A bench-top robot arm stands on a round column. This piece ties the column to the bench and closes the base from below. The origin is the column's axis at the bench surface; y points to the back.

- Bench: four M5 bolts at x, y = ±35 mm, put in from above. The underside must lie flat.
- Column: foot ring Ø62 to Ø72, with M3 threads on a 67 mm circle at 30, 150, 210 and 330° from +x.
- Connector housing behind the column: open below, up to 33 mm either side of x = 0 beside the column and 29.4 mm from y = 29 back, ending at y = 55.
- Brake resistor: flat tab with an M3 hole at x = −3, y = 45.5. It gives off 73 W in bursts of about a second.
- Load: 45 N m, tipping or twisting.
- Room: x ±45, y −45 to 60.
- Dry laboratory; 1,000 a year.

The piece must spread a tipping moment and soak up heat, so I mill it from 6061-T6 plate, 80 x 95 x 4 mm. It runs back to y = 55 to close the connector housing. Tipping over the front edge, the two far bolts have a lever of 75 mm and pull 45/(2 x 0.075) = 300 N each, which is little for M5.

The column's screws come from below. Their countersinks are 6.8 mm wide, so the heads stay clear of the bench and about 2.3 mm of plate remains under each cone.

The resistor screws straight onto the top face, into a through thread. The plate weighs about 80 g and takes some 72 J per degree, so a one-second burst of 73 W warms it by about 1 °C.

Holes, countersinks and outline are cut from below. A second set-up adds the resistor's thread and a 0.5 mm chamfer round the top edge.

The model, in CadQuery:

```python
"""Base plate."""

import math
import cadquery as cq

CLEARANCE = {1.6: 1.8, 2: 2.4, 2.5: 2.9, 3: 3.4, 4: 4.5, 5: 5.5}
PLATE_WIDTH, PLATE_BACK, PLATE_T, PLATE_CORNER, PLATE_CHAMFER, BOLT_SQUARE = 80, 55, 4, 4, 0.5, 70
FOOT_CIRCLE = 67
FOOT_SCREW_ANGLES = (30, 150, 210, 330)
FOOT_SCREW_M = 3
FOOT_SCREW_SINK = round(2.24 * FOOT_SCREW_M + 0.05, 1)  # a 90 degree countersink of this diameter
RESISTOR_AT = (-3, 45.5)
RESISTOR_SCREW_M = 3


def polar(r, angle):
    return r * math.cos(math.radians(angle)), r * math.sin(math.radians(angle))


plate = (
    cq.Workplane("XY")
    .center(0, (PLATE_BACK - PLATE_WIDTH / 2) / 2)
    .rect(PLATE_WIDTH, PLATE_BACK + PLATE_WIDTH / 2)
    .extrude(PLATE_T)
    .edges("|Z")
    .fillet(PLATE_CORNER)
    .faces(">Z")
    .edges()
    .chamfer(PLATE_CHAMFER)
)

# four M5 on 70 x 70
plate = (
    plate.faces(">Z")
    .workplane(origin=(0, 0, 0))
    .rarray(BOLT_SQUARE, BOLT_SQUARE, 2, 2)
    .hole(CLEARANCE[5])
)

# foot screws, countersunk from below
plate = (
    plate.faces("<Z")
    .workplane(origin=(0, 0, 0))
    .pushPoints([polar(FOOT_CIRCLE / 2, a) for a in FOOT_SCREW_ANGLES])
    .cskHole(CLEARANCE[FOOT_SCREW_M], FOOT_SCREW_SINK, 90)
)

# tapped hole for the resistor's screw
plate = (
    plate.faces(">Z")
    .workplane(origin=(0, 0, 0))
    .pushPoints([RESISTOR_AT])
    .hole(RESISTOR_SCREW_M)
)

result = plate
```
